A cover closes the palm of a prosthetic right hand over its wiring. The metal frame carries the loads; the cover takes only the touch of held objects, under a glove. Datum: hand axis at the cover's wrist end; x toward the fingers, y toward the thumb, z out of the palm. These axes are left-handed: in ordinary CAD axes, x must be reversed.

- Back cover's rim at z = -2: y = -22 at the wrist, -38 at x = 53.
- Fixed by one M3 screw on a post, top at (28.9, 2.4, 9.4).
- It must fit round three finger seats, each 15 mm wide and 9 mm deep, centred on y = -30, -12 and 8, with front faces at x = 61.75, 67.25 and 72.25. The bar that joins them has its top at z = 0.
- A thumb platform fills the space beyond y = 5.6 at the wrist.
- A round metal plate stands inside the wrist end, 36.6 mm across, centred on y = 0, z = 0.7, and reaches to x = 8.5.
- A cable loop rises to about z = 14 near x = 18.
- Slide switch, 5.6 × 11.6 × 4.6 mm, with a knob of 3.8 × 3.6 mm and 2.6 mm travel, its face centred on (11.5, -12.9, 14.3), leaning 32° toward the little finger.

400 are needed each year.

The shape is a smooth curved shell with a pocket and a boss, which moulding gives in one shot. PC-ABS suits a thin cover that is gripped and knocked. The wall is about 1.4 mm, and the sides have draft for a mould that opens out of the palm.

The switch leans 32°, but the walls of its recess and pocket still run in the mould's direction, so no slide is needed for them. The recess is 7.4 × 13 mm, and the switch is bonded under a floor 1.1 mm thick. Toward the wrist, a floor of that thickness would pass the round plate with only 0.05 mm of room, less than a moulding can hold. So its underside is set back by 0.2 mm from x = 6.6 to 8.7, which gives 0.25 mm of room and leaves 0.9 mm of floor there.

One screw holds the cover, through a 9 mm boss with 1.5 mm of plastic between its head and the post. At the finger end the edge follows the seats with 0.15 mm of room. Two narrow tabs reach forward between the seats and end in lips. On the thumb's side the edge stops at y = 5.4 beside the platform, and steps in to y = 2 farther forward.

The model, in FreeCAD:

```python
"""Palm shell. Here x runs toward the wrist, and the cover's wrist end is at x = -2.5: the brief's x is -2.5 minus this x. y and z are the brief's."""

import math
import FreeCAD as App
import Part
from FreeCAD import Vector

KNUCKLES = {"little": (-84.5, -30, 0), "ring": (-90, -12, -1.5), "middle": (-95, 8, -3.5), "index": (-92.8, 30, -1.5)}
FIT = 0.05  # play between machined faces
DRAFT = math.tan(math.radians(1))
CLEAR = {2: 2.2, 2.5: 2.7, 3: 3.3, 4: 4.3}
BLOCK_W = 15
BLOCK_TOP = 9.2
BLOCK_L = 20.2
MOUNT_L = 9
SHELL_END, SEAM_Z, SHELL_WALL = -2.5, -2, 1.4
PLATFORM_EDGE = 5.6
BRIDGE_TOP = 0
PALM_SCREW = (-31.4, 2.4)
POST_TOP = 9.4
PALM_ROWS = [(-74, -39, 39, 4.8, 5), (-56, -37.6, 37.6, 6.9, 4.2), (-45, -33.8, 33.8, 9.2, 3.3), (-35, -29.9, 29.9, 12.4, 2.7),
             (-25, -26.3, 26.3, 16.5, 2.3), (-17, -23.9, 23.9, 19.9, 2.2), (-10, -22.4, 22.4, 21.2, 2.2), (0, -22, 22, 21.2, 2.1)]
SWITCH_AT = (-14, -13.5, 15.2)
SWITCH_TILT = 32
SWITCH_RECESS = (7.4, 13)


def between(rows, x):
    """The row at x, on curves that pass through the given rows and never overshoot them."""
    rates = [[(v - u) / (b[0] - a[0]) for u, v in zip(a, b)] for a, b in zip(rows, rows[1:])]
    slopes = [rates[0], *([2 * p * q / (p + q) if p * q > 0 else 0 for p, q in zip(a, b)] for a, b in zip(rates, rates[1:])), rates[-1]]
    k = sum(r[0] <= x for r in rows[1:-1])
    h = rows[k + 1][0] - rows[k][0]
    t = (x - rows[k][0]) / h
    return [(1 + 2 * t) * (1 - t) ** 2 * a + t * (1 - t) ** 2 * h * p + t * t * (3 - 2 * t) * b + t * t * (t - 1) * h * q
            for a, b, p, q in zip(rows[k], rows[k + 1], slopes[k], slopes[k + 1])]


def evenly(rows, count):
    return [between(rows, rows[0][0] + (rows[-1][0] - rows[0][0]) * k / (count - 1)) for k in range(count)]


def spline(points, start, end):
    """A cubic spline through the points, one unit of parameter apart, with these derivatives at its ends."""
    last = len(points) - 1
    poles = [points[0], points[0] + start * (1 / 3), *points[1:-1], points[-1] - end * (1 / 3), points[-1]]
    for _ in range(40):  # settles the inner poles until the curve meets every point
        for k in range(1, last):
            a = 1 / 4 if k == 1 else 1 / 6
            c = 1 / 4 if k == last - 1 else 1 / 6
            poles[k + 1] = (points[k] - poles[k] * a - poles[k + 2] * c) * (1 / (1 - a - c))
    curve = Part.BSplineCurve()
    curve.buildFromPolesMultsKnots(poles, [4] + [1] * (last - 1) + [4], [float(k) for k in range(last + 1)], False, 3)
    return curve.toShape()


def arch(x, y0, y1, base, crown, n):
    """A closed half section across X, from y1 over the crown to y0, with draft. n: 2 an ellipse, 3 full, 6 nearly square."""
    y, half, high = (y0 + y1) / 2, (y1 - y0) / 2, crown - base
    lean, turns = 1.5 * DRAFT * abs(high), [k * math.pi / 400 for k in range(401)]
    rise = [0, *(math.sin(t) ** (2 / n) for t in turns[1:-1]), 0]
    fine = [Vector(x, y + (half - lean * r) * math.copysign(abs(math.cos(t)) ** (2 / n), math.cos(t)), base + high * r) for t, r in zip(turns, rise)]
    run = [0]
    for a, b in zip(fine, fine[1:]):
        run.append(run[-1] + (b - a).Length)
    points = [fine[0]]
    for k in range(1, 12):
        s = run[-1] * k / 12
        i = sum(r <= s for r in run) - 1
        points.append(fine[i] + (fine[i + 1] - fine[i]) * ((s - run[i]) / (run[i + 1] - run[i])))
    points.append(fine[-1])
    start, end = [Vector(0, -lean, way * high).normalize() * (run[-1] / 12) for way in (1, -1)]
    return Part.Wire([spline(points, start, end), Part.makeLine(points[-1], points[0])])


Z = Vector(0, 0, 1)
MOUNTS = [(x + BLOCK_L + FIT, y, z) for x, y, z in KNUCKLES.values()]  # the front faces of the finger seats


def palm_body(wall):
    past = 0.5 * bool(wall)
    rows = [(x + step, *rest) for (x, *rest), step in zip(evenly(PALM_ROWS, 20), [-past, *[0] * 18, past])]
    sections = [arch(x, y0 + 1.05 * wall, y1 - wall, SEAM_Z - 0.5 - past, top - 1.07 * wall, n) for x, y0, y1, top, n in rows]
    return Part.makeLoft(sections, True, False, False, 8)


SWITCH = App.Placement(Vector(*SWITCH_AT), App.Rotation(Vector(1, 0, 0), SWITCH_TILT))  # on the floor of its recess
SWITCH_FLOOR = 1.1
FLOOR_SET_BACK = 0.2  # of the floor's underside, between the switch and the wrist, to clear the round plate
SWITCH_BODY = (5.6, 11.6, 4.6)
KNOB_SLOT = (4.2, 8)


def palm_plan():
    (x0, y0, _), (x1, y1, _), (x2, y2, _), _ = MOUNTS
    half, rear = BLOCK_W / 2 + 0.15, MOUNT_L + 0.15
    return [(SHELL_END, -60), (SHELL_END, PLATFORM_EDGE - 0.2), (-33, PLATFORM_EDGE - 0.2), (-43, 2), (x2 + rear, 2), (x2 + rear, y2 - half), (x1, y2 - half),
            (x1, y1 + half), (x1 + rear, y1 + half), (x1 + rear, y1 - half), (x0, y1 - half), (x0, y0 + half), (x0 + rear, y0 + half), (x0 + rear, -60)]


def under_switch(half_x, half_y, depth, rise, grow, x=0):
    """A drafted upright prism, which starts on a rectangle that lies so deep under the switch's floor, and x from its middle toward the wrist."""
    wires = []
    for g, z in ((0, 0), (grow, rise)):
        a0, a1, b = x - half_x - g, x + half_x + g, half_y + g
        corners = [SWITCH.multVec(Vector(p, q, -depth)) + Z * z for p, q in ((a0, -b), (a1, -b), (a1, b), (a0, b))]
        wires.append(Part.makePolygon(corners + corners[:1]))
    return Part.makeLoft(wires, True, True)


PALM_SEAT = POST_TOP + 1.5

half_x, half_y = SWITCH_RECESS[0] / 2, SWITCH_RECESS[1] / 2
pads = under_switch(half_x + 1.2, half_y + 1.3, SWITCH_FLOOR, 6, 0.1)
# from the switch's side to past the pad's end
pads = pads.cut(under_switch(1.5, half_y + 2, SWITCH_FLOOR - FLOOR_SET_BACK, -1, 0.02, SWITCH_BODY[0] / 2 + 1.5))
post = Part.makeCone(9 / 2, 9.3 / 2, 8, Vector(*PALM_SCREW, POST_TOP))
lips = []
for (x, y0, _), (_, y1, _) in zip(MOUNTS, MOUNTS[1:3]):  # the tabs between the mounts end in lips
    lips.append(Part.makeBox(SHELL_WALL + 1, y1 - y0 - BLOCK_W, BLOCK_TOP - BRIDGE_TOP - 1.5, Vector(x - 1, y0 + BLOCK_W / 2, BRIDGE_TOP + 1.5)))
pads = pads.multiFuse([post] + lips).common(palm_body(SHELL_WALL / 2))

part = palm_body(0).cut(palm_body(SHELL_WALL))
part = part.fuse(pads).removeSplitter()

corners = [Vector(x, y, SEAM_Z + 0.1) for x, y in palm_plan()]
plan = Part.Face(Part.makePolygon(corners + corners[:1])).extrude(Z * (30 - SEAM_Z - 0.1))
plan = plan.makeFillet(6, [e for e in plan.Edges if any(abs(e.CenterOfMass.x - x) < 0.01 for x in (-33, -43))])
part = part.common(plan)

part = part.cut(under_switch(half_x, half_y, 0, 6, 0.1))
part = part.cut(under_switch(SWITCH_BODY[0] / 2 + 0.1, SWITCH_BODY[1] / 2 + 0.1, SWITCH_FLOOR, -8, 0.15))
part = part.cut(under_switch(KNOB_SLOT[0] / 2, KNOB_SLOT[1] / 2, -0.2, -4, 0.05))

# the screw head's seat, open toward +y
x, y = PALM_SCREW
r = 6.4 / 2
a, b = Vector(x - r, y, PALM_SEAT), Vector(x + r, y, PALM_SEAT)
sides = Part.makePolygon([a, Vector(x - r, 12, PALM_SEAT), Vector(x + r, 12, PALM_SEAT), b])
seat = Part.Wire([Part.Arc(b, Vector(x, y - r, PALM_SEAT), a).toShape(), *sides.Edges])
part = part.cut(Part.Face(seat).extrude(Z * (20 - PALM_SEAT)))
part = part.cut(Part.makeCylinder(CLEAR[3] / 2, 4, Vector(x, y, POST_TOP - 1)))

result = part.removeSplitter()
Part.show(result)
```
